Two of these, side by side on a hub, drive each track of a pipe crawler, so 200 are needed a year. The hub has a 17.9 mm spigot, two 4 mm dowels at 90 and 270 degrees and four M3 bolts at 45 degrees to them, all on a 27 mm circle, and sets the discs 10 mm apart; a notch must be centred at 0 degrees. The track's 13.5 mm links lay their pins on a 94.9 mm circle, 22 to a turn, with inner faces 2.5 mm inside the pins' line and a drive tooth 20 mm wide, 3.5 mm high, 5.9 mm thick at the root and 2.4 at the tip, and twelve links on the wheel stretch by 1.1 mm when taut. Peak torque is 1.0 N m a pair, in dry grit.

The discs must carry the links' faces and pull on their teeth without grease. Acetal does both. At 200 a year I mill it from sheet, with no tool to pay for.

Each disc is 5 mm thick. With the 10 mm gap, the pair is just as wide as the 20 mm drive tooth.

The rim must support the links' inner faces, and is 89.2 mm across. Each face is flat, 44.45 mm from the centre, and can rest only beside its notch, 3.55 mm off the link's middle, so the rim's radius is sqrt(44.45² + 3.55²) = 44.59 mm. On a rim 88.8 mm across, the links would sink by 0.2 mm, which would leave 0.3 mm of play a side at the tooth's tip, take only 0.6 mm of the stretch and let the last links climb. The rim's 22 notches follow the tooth's slope with 0.6 mm of play a side, which the rounded floor cuts to 0.5 mm at the tooth's tip. That takes 1.0 of the 1.1 mm of stretch, and the tips must bed in for the rest. A close notch would make the last link climb. The notch floor has a 2.3 mm radius and clears the tip of a centred tooth by at least 0.3 mm.

The dowels carry the torque: 1000 / (2 x 13.5) = 37 N each, shared by two discs, or about 1 MPa on the acetal. Eight 17 mm holes save mass and leave 2.7 mm under the nearest notch.

CAD program (build123d, mm):

```python
"""Sprocket disc."""

import math
from build123d import *

CLEAR = {2: 2.4, 2.5: 2.9, 3: 3.4, 4: 4.5, 5: 5.5}
PITCH = 13.5
KNUCKLE_R = 2.5
TOOTH_BASE = 5.9
TOOTH_TIP = 2.4
TOOTH_H = 3.5
TEETH = 22
PITCH_R = PITCH / 2 / math.sin(math.pi / TEETH)
DISC_T = 5
DISC_BORE = 18
DISC_PCD = 27
DISC_HOLES, DISC_HOLE_D, DISC_HOLE_R = 8, 17, 29
NOTCH_PLAY, NOTCH_R = 0.6, 2.3  # the hinges' play makes the twelve links on the sprocket 1.1 longer when taut
DOWEL_D = 4
DOWEL_PLAY = 0.03


def ring_of(count, diameter, start=45):
    return [(diameter / 2 * math.cos(a), diameter / 2 * math.sin(a)) for a in (math.radians(start + 360 * k / count) for k in range(count))]


DISC_DOWELS = ring_of(2, DISC_PCD, 90)  # 11 teeth apart, so that both discs stand tooth to tooth whichever way they go on

seat = PITCH_R * math.cos(math.pi / TEETH) - KNUCKLE_R
slope = (TOOTH_BASE - TOOTH_TIP) / 2 / TOOTH_H
apex = seat - (TOOTH_BASE / 2 + NOTCH_PLAY) / slope
with BuildSketch() as notch:
    Polygon((apex, 0), (seat + 1, -(seat + 1 - apex) * slope), (seat + 1, (seat + 1 - apex) * slope), align=None)
    fillet(notch.vertices().sort_by(Axis.X)[0], NOTCH_R)
with BuildPart() as disc:
    with BuildSketch():
        Circle(math.hypot(seat, TOOTH_BASE / 2 + NOTCH_PLAY))  # the links' flat faces rest on its corners beside the notches
        with PolarLocations(0, TEETH):
            add(notch.sketch, mode=Mode.SUBTRACT)
        for places, d in (([(0, 0)], DISC_BORE), (ring_of(4, DISC_PCD), CLEAR[3]), (DISC_DOWELS, DOWEL_D + DOWEL_PLAY), (ring_of(DISC_HOLES, 2 * DISC_HOLE_R, 0), DISC_HOLE_D)):
            with Locations(*places):
                Circle(d / 2, mode=Mode.SUBTRACT)
    extrude(amount=DISC_T)

result = disc.part
```
